The last pinion of a sail servo's gear train turns the output gear, which must receive 1.08 N m at stall. Heights are from the pinion's lower end.
1. Output gear: hardened, 36 teeth, module 0.5, 20°, shift −0.4, teeth from 0 to 4.0 mm up, centres 11.5 mm. Reduction 3.6:1.
2. The pinion spins on a fixed, hardened 2 mm pin, in grease.
3. A steel wheel, 2.5 mm thick and 16.1 across, brings in the drive. It must be fixed near the top, with its underside no lower than 4.3 mm, to clear the output gear.
4. Another gear on the pin ends 0.1 mm below; a fixed boss starts at 7.2 mm.
5. Quantity: 20,000 a year.

This is the hardest-worked mesh in the train. 1.08 N m at the output gear's 9 mm is 120 N on a 4 mm face, about 1,300 MPa on the flanks. Steel at 30 HRC would start to flow at 1,250, so the pinion has to be hardened. Stainless 420 takes that and also tolerates damp.

It has ten teeth with a shift of +0.4, which makes the tip 6.4 mm and the root 4.15. That leaves over 1 mm of steel round the 2.03 mm bore. It is turned, reamed and hobbed soft, then hardened and ground.

The teeth run the whole 7.1 mm. Over the top 2.5 mm they are turned down to 5.7, and the wheel is pressed on there with a matching toothed hole, so flanks carry the torque. The wheel rests on the step at 4.6 mm, 0.6 above the output gear's teeth. End play is 0.1 mm at each end.

CAD program (build123d, mm):

```python
"""Third pinion."""

import math
from collections import namedtuple
from build123d import *

LEAD_IN = 0.3
Gear = namedtuple("Gear", "module teeth shift thinned depth", defaults=(0.02, 2.25))
PINION_3 = Gear(0.5, 10, 0.4)
PRESSURE_ANGLE = 20
PINION_BORE = 2.03
PINION_3_L = 7.1
WHEEL_3_FACE = 2.5
Stub = namedtuple("Stub", "d pilot length")  # a pinion's end, turned down, and the hole that its wheel is broached from
STUB_3 = Stub(5.7, 4.25, WHEEL_3_FACE)
GEAR_BREAK = 0.1


def polar(radius, angle):
    return radius * math.cos(math.radians(angle)), radius * math.sin(math.radians(angle))


def tip_d(gear):
    return gear.module * (gear.teeth + 2 + 2 * gear.shift)


def root_d(gear):
    return tip_d(gear) - 2 * gear.depth * gear.module


def half_tooth(gear, radius):
    """Half the angle that a tooth takes at that radius."""
    pitch_r, pressure = gear.module * gear.teeth / 2, math.radians(PRESSURE_ANGLE)
    thickness = gear.module * (math.pi / 2 + 2 * gear.shift * math.tan(pressure)) - gear.thinned
    roll = math.acos(min(1, pitch_r * math.cos(pressure) / radius))
    return math.degrees(thickness / (2 * pitch_r) + math.tan(pressure) - pressure - math.tan(roll) + roll)


def tooth_flank(gear):
    """One flank from root to tip as (radius, angle): three points on the root's fillet, then the involute."""
    root, tip, m = root_d(gear) / 2, tip_d(gear) / 2, gear.module
    start = max(m * gear.teeth / 2 * math.cos(math.radians(PRESSURE_ANGLE)), root + 0.4 * m)
    involute = [(r, half_tooth(gear, r)) for r in (start + (tip - start) * f for f in (0, 0.1, 0.3, 0.6, 1))]
    return [(root + up * m, involute[0][1] + math.degrees(out * m / root)) for up, out in ((0, 0.3), (0.14, 0.09))] + involute


def toothed(gear):
    """A spur gear's outline, with a tooth on +x."""
    flank, step = tooth_flank(gear), 360 / gear.teeth
    (root, foot), (tip, crest) = flank[0], flank[-1]
    with BuildSketch() as outline:
        with BuildLine():
            for at in (step * k for k in range(gear.teeth)):
                for side in (-1, 1):
                    points = [polar(r, at + side * a) for r, a in flank]
                    ThreePointArc(points[:3])
                    Spline(points[2:])
                ThreePointArc(polar(tip, at - crest), polar(tip, at), polar(tip, at + crest))
                ThreePointArc(polar(root, at + foot), polar(root, at + step / 2), polar(root, at + step - foot))
        make_face()
    return outline.sketch


gear = PINION_3
length = PINION_3_L
stub = STUB_3
stub_on_top = True

tip, bore = tip_d(gear) / 2 + 1, PINION_BORE / 2
section = [(bore + GEAR_BREAK, 0), (stub.d / 2 - LEAD_IN, 0), (stub.d / 2, LEAD_IN), (stub.d / 2, stub.length), (tip, stub.length),
           (tip, length), (bore + GEAR_BREAK, length), (bore, length - GEAR_BREAK), (bore, GEAR_BREAK)]
with BuildPart() as pinion:
    with BuildSketch(Plane.XZ):
        Polygon(*[(r, length - z if stub_on_top else z) for r, z in section], align=None)
    revolve(axis=Axis.Z)
    extrude(toothed(gear), amount=length, mode=Mode.INTERSECT)

result = pinion.part
```
